This plate is the floor of a benchtop centrifuge that weighs 132 kg loaded. Positions are in mm from the rotor axis, x right, y back.

- Edges: side panels at x −275.5 and 450.5, back plate at y 297.5, all held by M4 screws. Front cover screws, M4, at y −312; the cover's lip lies under the plate as far back as y −286.
- Feet, 50 across, M6: x −250, 254, 425 by y −280, 272.
- Guard ring, 512 bore, 6 thick, on the axis: must hold if a burst rotor throws 18 kJ at it.
- Posts, M8 bolts: (±186, 263), (±240, −187).
- Motor mounts, tapped M8: radius 100 at 90°, 210°, 330°.
- Compressor, M6: x 314, 418 by y 68, 252.
- Gas spring clevis, tapped M8, 600 N: (−249, 223).
- Blower, 68 inlet, air from below: (18, −150).
- Release plug: x 68, reaches 7.5 in from the back, cords behind.
- Spills drip at (±190, −270).
- Earth screw, M4, with toothed washer and nut on top: (120, 272).

Electrical units add M3 and M4 screws. 2,500 a year.

The plate has to tie the guard ring, the case and all the heavy units together, so I made it one flat piece of S235, 726 × 617.5 × 8 mm. It is laser-cut, drilled and tapped, with no bends, and S235 welds readily to the ring.

The thickness comes from the threads. An M8 post bolt gets 8 mm of thread, one full diameter. The panels' M4 screws enter the edges, which leaves 2 mm of steel on each side of them.

Units with plain holes screw into tapped holes from above. The motor mounts and the gas spring clevis have their own threads, so they get 9 mm clear holes and bolts from below.

Four slots of 56 × 9 mm feed the blower. They are too narrow for a 12 mm test finger, and 8 mm webs remain between them. A 24 × 16 mm notch at the back clears the release plug, and two 10 mm holes drain the spills.

Powder coating follows the welding, with the threads masked. A 12 mm spot round the earth screw's hole is masked too, on top, so that the washer meets bare steel.

The front feet can't stand at the brief's y −280: they would reach y −305 and foul the front cover, 19 mm past the edge of its lip. I moved their three holes back to y −258, which leaves 3 mm between foot and lip.

The part in build123d (millimetres):

```python
"""Base plate."""

from math import cos, radians, sin
from build123d import *

UP = (0, 0, 1)
DOWN = (0, 0, -1)
FORE = (0, -1, 0)
WEST = (-1, 0, 0)
EAST = (1, 0, 0)
CUT = Mode.SUBTRACT


def polar(r, angle):
    return r * cos(radians(angle)), r * sin(radians(angle))


def mirrored(*points):
    return [(side * x, *rest) for x, *rest in points for side in (-1, 1)]


COVER_SCREWS = (-255, -90, 90, 260, 430)
COVER_FOOT_Y = -312
BASE_Z = 13
BASE_T = 8
FLOOR = BASE_Z + BASE_T
FEET = [(x, y) for x in (-250, 254, 425) for y in (-258, 272)]  # the front ones stand clear of the front cover's lip
CASE_X0 = -275.5
CASE_X1 = 450.5
CASE_BACK = 297.5
BASE_FRONT = -320
POSTS = mirrored((186, 276), (227, -187))
POST_FOOT = 13
POST_PLACES = [Location((x, y, 0), turn) for (x, y), turn in zip(POSTS, (0, 0, -90, 90))]
STRUT_X = -249
SIDE_SCREWS = [(y, z) for y in (-250, 0, 250) for z in (BASE_Z + BASE_T / 2, 275)]
TOP_ROW_Z = 279  # the back plate's upper screws, which miss this plate
BACK_SCREWS = [(-253, 254), (430, 254), (-119, TOP_ROW_Z), (119, TOP_ROW_Z), (301, TOP_ROW_Z), (201, BASE_Z + BASE_T / 2), (11, BASE_Z + BASE_T / 2)]
BASE_EARTH = (120, 272)
PLUG_AT = (68, 16)
STRUT_LOW = 223
LOCK_X = (-190, 190)
LOCK_Y = -270
LUG_R = 100
MOUNTS = [polar(LUG_R, a) for a in (90, 210, 330)]
POT_AT = (366, 160)
POT_SCREWS = [(POT_AT[0] + x, POT_AT[1] + y) for x in (-52, 52) for y in (-92, 92)]
CONDENSER_SCREWS = [(385, -273), (385, -51)]
BLOWER_AT, BLOWER_EARS, BLOWER_SLOTS = (18, -150), [(-38, -38), (38, 38)], (56, 9, 17, 4)  # slots: length, width, pitch, number
BLOWER_SCREWS = [(BLOWER_AT[0] + x, BLOWER_AT[1] + y) for x, y in BLOWER_EARS]
UNITS = {"Inverter": ((284, -254), (118, 78, 170)), "Power supply": ((244, 222), (82, 99, 30)),  # place, size
         "Compressor relay": ((292, -90), (45, 58, 28)), "Mains terminal block": ((308, -155), (44, 24, 20))}
UNIT_SCREWS = [(x + s * (l / 2 + 6), y) for (x, y), (l, w, h) in UNITS.values() for s in (-1, 1)] + CONDENSER_SCREWS + BLOWER_SCREWS
MAIN_AT = (-213, -258)
DRAINS = [(x, LOCK_Y) for x in LOCK_X]
MAIN_HOLES = [(x, y) for x in (-49, 49) for y in (-33, 33)]
STANDOFFS = [(MAIN_AT[0] + x, MAIN_AT[1] + y) for x, y in MAIN_HOLES]
BACK_STOPS = [(PLUG_AT[0] + dx, 274) for dx in (-24, 24)]


def block(x0, x1, y0, y1, z0, z1):
    return Solid.make_box(abs(x1 - x0), abs(y1 - y0), abs(z1 - z0), Plane((min(x0, x1), min(y0, y1), min(z0, z1))))


def rod(d, length, start=(0, 0, 0), way=UP):
    return Solid.make_cylinder(d / 2, length, Plane(start, z_dir=way))


def drilled(d, depth, places, way):
    return [rod(d, depth, p, way) for p in places]


def level(points, z):
    return [(x, y, z) for x, y in points]


def rear(points, y):
    return [(x, y, z) for x, z in points]


POST_BOLTS, BASE_BOLTS = [tuple((at * Pos(0, -POST_FOOT)).position)[:2] for at in POST_PLACES], MOUNTS + [(STRUT_X, STRUT_LOW)]
BASE_TAPS = [(8, POST_BOLTS), (6, FEET + POT_SCREWS), (4, UNIT_SCREWS + BACK_STOPS + [(x, COVER_FOOT_Y) for x in COVER_SCREWS]), (3, STANDOFFS)]
EDGE_TAP = 12

with BuildPart() as base:
    add(block(CASE_X0, CASE_X1, BASE_FRONT, CASE_BACK, BASE_Z, FLOOR))
    add(block(PLUG_AT[0] - 12, PLUG_AT[0] + 12, CASE_BACK - 16, CASE_BACK, BASE_Z, FLOOR), mode=CUT)  # room for the release plug
    with BuildSketch(Plane.XY.offset(BASE_Z)), Locations(BLOWER_AT), GridLocations(1, BLOWER_SLOTS[2], 1, BLOWER_SLOTS[3]):
        SlotOverall(*BLOWER_SLOTS[:2])
    extrude(amount=BASE_T, mode=CUT)
    for d, points in BASE_TAPS + [(9, BASE_BOLTS), (4.5, [BASE_EARTH]), (10, DRAINS)]:
        add(drilled(d, BASE_T, level(points, FLOOR), DOWN), mode=CUT)
    for x, way in ((CASE_X0, EAST), (CASE_X1, WEST)):
        add(drilled(4, EDGE_TAP, [(x, y, z) for y, z in SIDE_SCREWS if z < FLOOR], way), mode=CUT)
    add(drilled(4, EDGE_TAP, rear([p for p in BACK_SCREWS if p[1] < FLOOR], CASE_BACK), FORE), mode=CUT)

result = base.part
```
